This gear drives one side of a small robot and has to let go when a wheel is struck. Take the clutch hub's face as z = 0, with z toward the gear.

- Pinion: 20 teeth, module 1, 20 degrees, 30 mm from the axle. Its teeth span z -1 to 9. The ratio is 2:1.
- The gear turns on the hub's sleeve, 17.94 mm in diameter and 3 mm long.
- Six 4 mm balls sit in the hub's face on a 25 mm circle, their centres at z 1.56. The gear must carry them round and let them rise 0.44 mm.
- A pressure disc of 30 mm lies on the balls from z 3.56, with disc springs of 25 mm behind it.
- Torque is 3 N m at peak, and the clutch slips at up to 5 N m. Speed is 500 rpm.
- Greased, inside a closed hull.

200 a year.

The ratio and centre distance give 40 teeth of module 1. At 5 N m the teeth carry 5/0.02 = 250 N. Over a face of 8 mm that is about 80 MPa at the root, so the teeth are not the limit. Wear is, because the balls press on their holes with 67 N each and the bore rubs whenever the clutch slips. That calls for 16MnCr5, hobbed and case-hardened, with the bore ground last.

The disc and springs need room, so a 32 mm recess leaves a web of only 3 mm. The balls' centres lie about halfway through this web, and their tops stand 0.5 mm out of it. The disc therefore presses on the balls and never on the gear.

The ball holes are 4.1 mm, which lets the balls rise freely. The 18 mm bore runs with 0.06 mm of play. A 2.75 mm rim remains under the teeth.

The model, in build123d:

```python
"""Clutch gear. Runs free on the clutch hub."""

import math
from build123d import *

MODULE = 1
GEAR_TEETH = 40
BACKLASH = 0.08
GEAR_W, GEAR_WEB, GEAR_RECESS_D = 8, 3, 32
CLUTCH_SLEEVE = (18, 3)
BALLS = 6
BALL_D = 4
BALL_R = 12.5
UP = (0, 0, 1)
MAX = (Align.CENTER, Align.CENTER, Align.MAX)


def polar(r, degrees):
    return r * math.cos(math.radians(degrees)), r * math.sin(math.radians(degrees))


def ring_of(r, count, first=0):
    return [polar(r, first + 360 * k / count) for k in range(count)]


def on(points, z, way=UP):
    """Places on the level z that face way."""
    return Locations(*[Plane((x, y, z), x_dir=(1, 0, 0), z_dir=way) for x, y in points])


def bore(d, depth):
    Cylinder(d / 2, depth, align=MAX, mode=Mode.SUBTRACT)


def gear_outline(teeth):
    """Involute teeth at 20 degrees, one of them on +x."""
    pitch, alpha = MODULE * teeth / 2, math.radians(20)
    base, root, tip = pitch * math.cos(alpha), pitch - 1.25 * MODULE, pitch + MODULE
    involute = lambda r: math.tan(a := math.acos(min(base / r, 1))) - a
    half = lambda r: math.degrees((math.pi * MODULE - 2 * BACKLASH) / (4 * pitch) + involute(pitch) - involute(r))
    with BuildSketch() as gear:
        with BuildLine():
            for k in range(teeth):
                turn = 360 * k / teeth
                up, down = ([polar(r, turn + way * half(r)) for r in (root, pitch, tip)] for way in (-1, 1))
                ThreePointArc(*up)
                Line(up[-1], down[-1])
                ThreePointArc(*down[::-1])
                Line(down[0], polar(root, turn + 360 / teeth - half(root)))
        make_face()
    return gear.sketch


with BuildPart() as gear:
    extrude(gear_outline(GEAR_TEETH), GEAR_W)
    with on([(0, 0)], GEAR_W):
        bore(GEAR_RECESS_D, GEAR_W - GEAR_WEB)
        bore(CLUTCH_SLEEVE[0], GEAR_W)
    with on(ring_of(BALL_R, BALLS, 30), GEAR_WEB):
        bore(BALL_D + 0.1, GEAR_WEB)

result = gear.part
```
